This plate ties three hubs of a robot's core together and carries a battery cell on its back; its outer face lies 57 mm from the core's centre, and three bays surround it at 120°, their normals 54.7° from its own. In each bay it must reach in at two places, 29 mm either side of the bay's middle, between a hub's seat 49.5 mm and a winch frame 51.5 mm from the core's centre, with an M3 screw 13.5 mm and a 2 mm screw 6.5 mm from the bay's centre line, on which a 5.6 mm wide rib stands. The cell's cover, 53.9 × 36.4 mm and 3.5 mm off centre toward one bay, is tied on by three 2.5 mm bands across it at 18 mm pitch and one along it, each hub pulls with up to 40 N, weight is welcome because the core's mass does the rolling, and six are needed a year. On one plate of each robot a charge socket is glued to the outer face, 29 mm from the middle on the side away from that bay; its two legs, 7 × 1.6 mm and 14 mm apart, and the four balance leads between them pass through the plate.

The gap between seat and frame sets 2 mm sheet. I choose DC01 steel: it bends cleanly at a 2 mm inside radius, and its weight helps here. It is laser-cut, bent, drilled and powder-coated.

The plate is six-sided, with two arms toward each bay. Each arm, 10.4 mm wide, bends in by 90° and then back out by 35.3°, so that its tab lies flat on the hub's seat. The tab stops 3 mm from the bay's centre line, 0.2 mm from the rib. Notches 2 mm wide beside the arms keep the bends from tearing the plate's edge.

A hub's 40 N falls on two tabs. At a lever of at most 24 mm, 20 N gives 69 MPa in an arm, about half of the steel's yield. The 2 mm screws are countersunk, because the winch frame lies on them.

Eight slots, 4.5 × 2 mm, pass the bands round the cell's cover. Two slots, 8 × 2 mm, take the charge socket's legs, and one of 6 × 2 mm its balance leads; glue fills that slot round the leads, so that the steel's edge can't chafe them. The plate also has small windows and holes.

The part in FreeCAD (millimetres):

```python
"""Cell plate. The origin is the middle of its outer face, 57 mm from the core's centre; z points away from the core."""

import math
import FreeCAD as App
import Part
from FreeCAD import Vector

PLATE_OUT = 57  # outer face, from the core's centre
PLATE_SIDE = 31.4  # middle of the plate to its long edges
SHEET, BEND_R = 2, 2
ARM_IN, ARM_OUT = 24, 34.4  # along the long edge
RELIEF = 2  # beside each arm
TAB_END, TAB_SCREW_X = 3, 6.5  # from the bay's middle
FLOOR = 51.5  # top of the tabs, from the core's centre
FOOT_X, FOOT_Y = 13.5, 29
FOOT_HOLE = 3.4
CELL_L = 51.5
CELL_W = 34
CELL_Y = -3.5
TRAY_WALL = 0.8
TRAY_PLAY = 0.4
TIE_W, TIE_T, TIE_PITCH = 2.5, 1, 18
CHARGE_Y = 29
CHARGE_LEGS = 14

X, Y, Z = Vector(1, 0, 0), Vector(0, 1, 0), Vector(0, 0, 1)


def rounded(points, radii):
    """A face with these corners, each rounded to its radius; 0 leaves a corner sharp."""
    corners = []
    for i, (corner, r) in enumerate(zip(points, radii)):
        if r == 0:
            corners.append([corner])
            continue
        back = (points[i - 1] - corner).normalize()
        ahead = (points[(i + 1) % len(points)] - corner).normalize()
        half = back.getAngle(ahead) / 2
        reach = r / math.tan(half)
        middle = corner + (back + ahead).normalize() * (r / math.sin(half) - r)
        corners.append([corner + back * reach, middle, corner + ahead * reach])
    edges = []
    for i, corner in enumerate(corners):
        edges.append(Part.LineSegment(corners[i - 1][-1], corner[0]).toShape())
        if len(corner) == 3:
            edges.append(Part.Arc(*corner).toShape())
    return Part.Face(Part.Wire(edges))


def rounded_rectangle(length, width, r, x, y):
    corners = [Vector(x + i * length / 2, y + j * width / 2, 0) for i, j in ((-1, -1), (1, -1), (1, 1), (-1, 1))]
    return rounded(corners, [r] * 4)


def slot(length, width, x, y, angle=0):
    r = width / 2
    a = length / 2 - r
    face = Part.Face(Part.Wire([
        Part.LineSegment(Vector(-a, -r, 0), Vector(a, -r, 0)).toShape(),
        Part.Arc(Vector(a, -r, 0), Vector(a + r, 0, 0), Vector(a, r, 0)).toShape(),
        Part.LineSegment(Vector(a, r, 0), Vector(-a, r, 0)).toShape(),
        Part.Arc(Vector(-a, r, 0), Vector(-a - r, 0, 0), Vector(-a, -r, 0)).toShape(),
    ]))
    return face.rotated(Vector(0, 0, 0), Z, angle).translated(Vector(x, y, 0))


BAY_ANGLE = math.degrees(math.atan(math.sqrt(2)))  # from a bay to a plate or a hub
BAY_SIN, BAY_COS = math.sin(math.radians(BAY_ANGLE)), math.cos(math.radians(BAY_ANGLE))
TRAY_L, TRAY_W = (size + 2 * (TRAY_PLAY + TRAY_WALL) for size in (CELL_L, CELL_W))
ARM_ROOT = PLATE_SIDE - SHEET - BEND_R
ARM_DROP = (PLATE_OUT * BAY_COS + PLATE_SIDE * BAY_SIN - FLOOR) / BAY_COS
TAB_ANGLE = 90 - BAY_ANGLE
TAB_KNEE = PLATE_OUT * BAY_SIN - PLATE_SIDE * BAY_COS - ARM_DROP * BAY_SIN  # from the bay's middle


def bay_in_plate(k):
    """The middle of the k-th bay at the top of the tabs, seen from the plate's outer face; z points out of the bay."""
    out = Vector(BAY_SIN, 0, BAY_COS)
    bay = App.Placement(out * FLOOR - Z * PLATE_OUT, App.Rotation(Vector(-BAY_COS, 0, BAY_SIN), -Y, out, "ZXY"))
    return App.Placement(Vector(0, 0, 0), App.Rotation(Z, 30 + 120 * k)) * bay


def plate_outline():
    """Corners of the flat plate, up to the roots of its six arms."""
    notch = ARM_IN - RELIEF
    half = [(PLATE_SIDE, notch), (ARM_ROOT - SHEET / 2, notch), (ARM_ROOT - SHEET / 2, ARM_IN), (ARM_ROOT, ARM_IN), (ARM_ROOT, ARM_OUT)]
    side = [(x, -y) for x, y in half[::-1]] + half
    return [App.Rotation(Z, 30 + 120 * k).multVec(Vector(x, y, 0)) for k in range(3) for x, y in side]


def cell_plate_cuts():
    cuts = [rounded_rectangle(TIE_W + 2, 2, 0.5, k * TIE_PITCH, CELL_Y + s * (TRAY_W + TIE_T) / 2) for k in (-1, 0, 1) for s in (-1, 1)]
    cuts += [rounded_rectangle(2, TIE_W + 2, 0.5, s * (TRAY_L + TIE_T) / 2, CELL_Y) for s in (-1, 1)]
    cuts += [rounded_rectangle(2, 8, 0.5, s * CHARGE_LEGS / 2, CHARGE_Y) for s in (-1, 1)]
    cuts.append(slot(6, 2, 0, CHARGE_Y))  # for the balance leads
    windows = [  # the foam between plate and cell shows through these
        ((10, -15), (24, -11), (11, -5)),
        ((-10, -15), (-11, -5), (-24, -11)),
        ((-8, -2), (4, 0), (-5, 7)),
    ]
    cuts += [rounded([Vector(x, y, 0) for x, y in window], [1] * 3) for window in windows]
    for x, y in ((13, 20), (9, 13), (20, -3.5)):
        for s in (-1, 1):
            cuts.append(Part.Face(Part.Wire(Part.Circle(Vector(s * x, y, 0), Z, 1).toShape())))
    for s in (-1, 1):
        for x, y in ((33, -14), (28, -20)):
            cuts.append(slot(4.5, 2, s * x, y, -s * 30))
    return [cut.extrude(Vector(0, 0, -SHEET)) for cut in cuts]


outline = plate_outline()
plate = Part.Face(Part.makePolygon(outline + outline[:1])).extrude(Vector(0, 0, -SHEET))
plate = plate.cut(cell_plate_cuts())

knee = Vector(PLATE_SIDE, 0, -ARM_DROP)
tab_end = knee + Vector(BAY_COS, 0, -BAY_SIN) * (TAB_KNEE - TAB_END)
arm = rounded(
    [
        Vector(ARM_ROOT - SHEET / 2, 0, 0),
        Vector(PLATE_SIDE, 0, 0),
        knee,
        tab_end,
        tab_end - Vector(BAY_SIN, 0, BAY_COS) * SHEET,
        knee - Vector(SHEET, 0, SHEET * math.tan(math.radians(TAB_ANGLE / 2))),
        Vector(PLATE_SIDE - SHEET, 0, -SHEET),
        Vector(ARM_ROOT - SHEET / 2, 0, -SHEET),
    ],
    [0, BEND_R + SHEET, BEND_R, 0, 0, BEND_R + SHEET, BEND_R, 0],
)
arms = []
for k in range(3):
    for start in (ARM_IN, -ARM_OUT):
        solid = arm.translated(Y * start).extrude(Y * (ARM_OUT - ARM_IN))
        arms.append(solid.rotated(Vector(0, 0, 0), Z, 30 + 120 * k))
plate = plate.fuse(arms).removeSplitter()

foot_hole = Part.makeCylinder(FOOT_HOLE / 2, SHEET + 1, Vector(FOOT_X, 0, 0), -Z)
screw_hole = Part.makeCylinder(1.1, SHEET + 1, Vector(TAB_SCREW_X, 0, 0), -Z)
countersink = Part.makeCone(1.1, 2, 0.9, Vector(TAB_SCREW_X, 0, -0.9))
for tool in (foot_hole, screw_hole, countersink):
    plate = plate.cut([tool.translated(Y * s * FOOT_Y).transformed(bay_in_plate(k).toMatrix()) for k in range(3) for s in (-1, 1)])

result = plate
Part.show(result)
```
